At the foot of each drop rod on a spray drone, one part has to join the rod, a drip valve and a spray tip. Take as datum the point where the rod's upright axis crosses the valve's horizontal one. The rod, 18 mm outside, ends 19 mm above it, and a push-in fitting with a 6 mm long M8 x 1 thread enters there from inside the rod. The valve is an M24 x 1.5 cartridge with a face O-ring of 24 x 1.5 mm; its diaphragm closes on a seat that this part provides, 13 mm behind the O-ring's face. A quarter-turn cap slips over a 20 mm spout and hooks on two 4 mm pins 36 mm below the datum, pressing the tip's rubber washer on the spout's end at 46 mm. Pressure is 3.5 bar, flow 0.6 L/min, and the liquid is crop chemicals. 8,000 a year.

Three parts meet here, and a moulding joins them in one leak-free piece. It is PA6-GF30, drawn along the valve's axis, with one slide for the inlet and one for the spout.

The valve sits in a drum 29.5 mm across. Its wall is thinnest at the threaded mouth, about 2.4 mm, where 0.35 MPa gives 0.35 x 12 / 2.4 = 1.8 MPa. In the drum a hollow post about 8 mm thick carries the seat. Liquid enters round the post, lifts the diaphragm, and returns through the post to a passage inside a rib, which leads down to the spout. That passage is 2.6 mm at its narrowest, so 0.6 L/min flows at under 2 m/s and loses little pressure.

A collar 23 mm deep takes the rod, with a tapped pad on each side for an M3 screw. The rod's bore is machined and all the threads are tapped after moulding, so the tool needs no unscrewing cores.

The model, in CadQuery:

```python
"""Nozzle body. Liquid comes down the inlet into the drum, lifts the drip valve off the seat, and leaves through the seat and the spout."""

import math
import cadquery as cq


def tan(degrees):
    return math.tan(math.radians(degrees))


ROD_D = 18
SCREW_PAD_R = 17.5
COLLAR_FLOOR = 19
COLLAR_TOP = 42
COLLAR_SCREW_Z = 35
INLET_THREAD = 8
VALVE_THREAD, VALVE_PITCH, VALVE_MOUTH, VALVE_DEPTH = 24, 1.5, 17, 7
DRUM_D = 29.5
SPOUT_END = -46
BAYONET_Z = -36
DRAFT = 0.6


def peg(d, start, end, draft=0.0):
    """A round boss or hole of diameter d at start, drawn in by draft degrees on its way to end."""
    start = cq.Vector(*start)
    axis = cq.Vector(*end) - start
    h = axis.Length
    if draft:
        solid = cq.Solid.makeCone(d / 2, d / 2 - h * tan(draft), h, start, axis)
    else:
        solid = cq.Solid.makeCylinder(d / 2, h, start, axis)
    return cq.Workplane(obj=solid)


def valve_room():
    rib_depth = 13.6
    rib_end = 2.6 - rib_depth * tan(DRAFT)
    rib = (
        cq.Workplane("XY")
        .polyline([(-11, -2.6), (2.6, -rib_end), (2.6, rib_end), (-11, 2.6)])
        .close()
        .extrude(-14)
    )
    return (
        peg(VALVE_THREAD - VALVE_PITCH, (VALVE_MOUTH, 0, 0), (-10, 0, 0), DRAFT)
        .cut(peg(8.4, (-11, 0, 0), (4, 0, 0), 1))
        .cut(rib)
        .union(peg(4.5, (5, 0, 0), (-9, 0, 0), 1))
    )


machined = True

# spout, neck and collar
body = (
    cq.Workplane("XZ")
    .polyline([
        (0, SPOUT_END), (10, SPOUT_END), (10, -19), (4.8, -17), (4.8, 0), (7, 0),
        (7, COLLAR_FLOOR - 2.5), (ROD_D / 2 + 3, COLLAR_FLOOR - 1.5),
        (ROD_D / 2 + 3, COLLAR_TOP), (0, COLLAR_TOP),
    ])
    .close()
    .revolve(360, (0, 0, 0), (0, 1, 0))
)

drum = (
    cq.Workplane("XZ")
    .polyline([
        (-12.5, 0), (-12.5, 12), (-10, DRUM_D / 2 - 0.3), (0, DRUM_D / 2),
        (VALVE_MOUTH, DRUM_D / 2 - VALVE_MOUTH * tan(1)), (VALVE_MOUTH, 0),
    ])
    .close()
    .revolve(360, (0, 0, 0), (1, 0, 0))
)
body = body.union(drum)

# bayonet pins and screw pads
for side in (-1, 1):
    body = body.union(peg(4, (0, 0, BAYONET_Z), (side * 13.3, 0, BAYONET_Z)))
    body = body.union(peg(7.5, (0, 0, COLLAR_SCREW_Z), (side * SCREW_PAD_R, 0, COLLAR_SCREW_Z), 1))

# cast hollows
body = body.cut(valve_room())
for side in (-1, 1):
    body = body.cut(
        peg(2.3, (side * SCREW_PAD_R, 0, COLLAR_SCREW_Z), (side * (ROD_D / 2 + 2), 0, COLLAR_SCREW_Z), DRAFT)
    )
body = (
    body
    .cut(peg(ROD_D - 0.6, (0, 0, COLLAR_FLOOR), (0, 0, COLLAR_TOP), -DRAFT))
    .cut(peg(INLET_THREAD - 1, (0, 0, COLLAR_FLOOR), (0, 0, 9), DRAFT))
    .cut(peg(12.6, (0, 0, SPOUT_END), (0, 0, -20.5), DRAFT))
    .cut(peg(5, (0, 0, -20.5), (0, 0, -13), 1))
    .cut(peg(2.9, (0, 0, -13), (0, 0, 0), DRAFT))
)

if machined:
    body = (
        body
        .cut(peg(VALVE_THREAD, (VALVE_MOUTH, 0, 0), (VALVE_MOUTH - VALVE_DEPTH, 0, 0)))
        .cut(peg(3, (-20, 0, COLLAR_SCREW_Z), (20, 0, COLLAR_SCREW_Z)))
        .cut(peg(ROD_D + 0.1, (0, 0, COLLAR_FLOOR), (0, 0, COLLAR_TOP)))
        .cut(peg(INLET_THREAD, (0, 0, COLLAR_FLOOR), (0, 0, COLLAR_FLOOR - 7.5)))
    )

result = body
```
